A palm-sized toy carries four button cells in its belly. This part closes their bay. Datum: middle of the cell row, on the belly's outer face; x forward, y left, z up.

- Cells: 11.6 mm across, row along y to ±10.95, axis at z 7.95, in a trough 12 mm wide
- Belly opening: x -11.45 to 7.05, y ±14.85, corners cut; its ledge is at z 2.0
- Left end: the opening continues as a round of 7.3 mm about y 19. An M2 nut sits there from z 4.3, and the shell's face is at z 2.7, with a recess round the screw, 4.2 mm across and up to z 3.25
- Right end: the opening continues, 9.3 mm wide about x 1.6, to the edge of the ABS belly wall at y -17.55. Behind that wall, which is 1.4 mm thick, is room to y -19.8 and z 3.4, 9.4 mm wide
- Stands 67 N outward at its middle
- Opens only with a tool; the M2 screw (head 4 x 1.6 mm) stays with it and stands flush
- 100,000 a year

One screw is enough if the other end hooks in. A tongue, 9 mm wide and 1.3 mm thick, reaches behind the belly wall; the M2 screw holds the left end. A 67 N pull splits almost evenly, 34 N on the tongue and 33 N on the screw.

The bending moment in the middle is 34 x 18.4 = 626 N mm. A plain 2 mm plate would see 52 MPa, too much for ABS. Two rails, 1.2 x 1.9 mm, use the free corners under the cells and halve the tension to about 27 MPa. Their tops still reach about 61 MPa in compression, so the pull needs a test.

The round ear is 2.7 mm thick. Its counterbore takes the whole screw head and leaves 1.1 mm under it. The 2.2 mm hole lets a small washer on the thread keep the screw in place.

It is moulded in ABS to match the belly. The parting steps up to the top of the tongue, so no slide is needed.

CAD program (CadQuery, mm):

```python
"""Battery door. Two rails stiffen it and cradle the cells. The brief's datum lies at (-12.2, 0, 2) here."""

import math
import cadquery as cq

BELLY_Z = 2
FLOOR_Z = 3.4  # top of the belly's wall
CELL_H = 5.4
CELL_X = -12.2
CONTACT_T = 0.3
LEAF_T = 0.2
LEAF_R = 0.8
LEAF_L = 6
LEAF_LEAN = 8
STACK_Y = CONTACT_T / 2 + 2 * CELL_H
BAY_Y = STACK_Y + 2 * (LEAF_R + LEAF_T) + LEAF_L * math.sin(math.radians(LEAF_LEAN))
DOOR_T = 2
DOOR_Y0 = -17.4
DOOR_PLAN = [(6.9, 12.3), (4.5, 14.7), (-4.5, 14.7), (-11.3, 9.4)]  # its left half, from the cells' axis
RAIL_X, RAIL_W, RAIL_H = 5.2, 1.2, 1.9
DOOR_SCREW_Y, DOOR_EAR_D, DOOR_SEAT, DOOR_EAR_Z = 19, 7, 3.6, 4.7
TONGUE_X, TONGUE_W, TONGUE_L, TONGUE_T = -10.6, 9, 2.2, 1.3
SIDES = (1, -1)


def door_ear():
    screw = cq.Workplane("XY", origin=(CELL_X, DOOR_SCREW_Y, BELLY_Z))
    neck = cq.Workplane("XY", origin=(CELL_X, BAY_Y, BELLY_Z)).box(
        DOOR_EAR_D, DOOR_SCREW_Y - BAY_Y, DOOR_T, centered=(True, False, False)
    )
    return screw.circle(DOOR_EAR_D / 2).extrude(DOOR_T).union(neck)


part = (
    cq.Workplane("XY", origin=(CELL_X, 0, BELLY_Z))
    .polyline(DOOR_PLAN + [(x, -y) for x, y in DOOR_PLAN[::-1]])
    .close()
    .extrude(DOOR_T)
)
tongue_root = cq.Workplane("XY", origin=(TONGUE_X, DOOR_Y0, BELLY_Z)).box(
    TONGUE_W, -DOOR_Y0, DOOR_T, centered=(True, False, False)
)
part = part.union(tongue_root).union(door_ear())

rail = (
    cq.Workplane("XY", origin=(CELL_X, 0, BELLY_Z + DOOR_T))
    .placeSketch(cq.Sketch().rect(RAIL_W, 2 * STACK_Y).vertices().fillet(0.4))
    .extrude(RAIL_H, taper=2)
)
for side in SIDES:
    part = part.union(rail.translate((side * RAIL_X, 0, 0)))

screw = cq.Workplane("XY", origin=(CELL_X, DOOR_SCREW_Y, BELLY_Z))
part = (
    part.union(screw.circle(DOOR_EAR_D / 2 - 0.02).extrude(DOOR_EAR_Z - BELLY_Z))
    .cut(screw.circle(2.2).extrude(DOOR_SEAT - BELLY_Z))
    .cut(screw.circle(1.1).extrude(DOOR_EAR_Z))
)

under, over, tip = FLOOR_Z + 0.08, FLOOR_Z + 0.08 + TONGUE_T, DOOR_Y0 - TONGUE_L
tongue = (
    cq.Workplane("YZ", origin=(TONGUE_X, 0, 0))
    .polyline(
        [
            (DOOR_Y0, BELLY_Z),
            (DOOR_Y0 + 1.6, BELLY_Z),
            (DOOR_Y0 + 1.6, BELLY_Z + DOOR_T),
            (DOOR_Y0 + 0.6, over),
            (tip, over),
            (tip, under + 0.3),
            (tip + 0.4, under),
            (DOOR_Y0, under),
        ]
    )
    .close()
    .extrude(TONGUE_W / 2, both=True)
)

result = part.union(tongue)
```
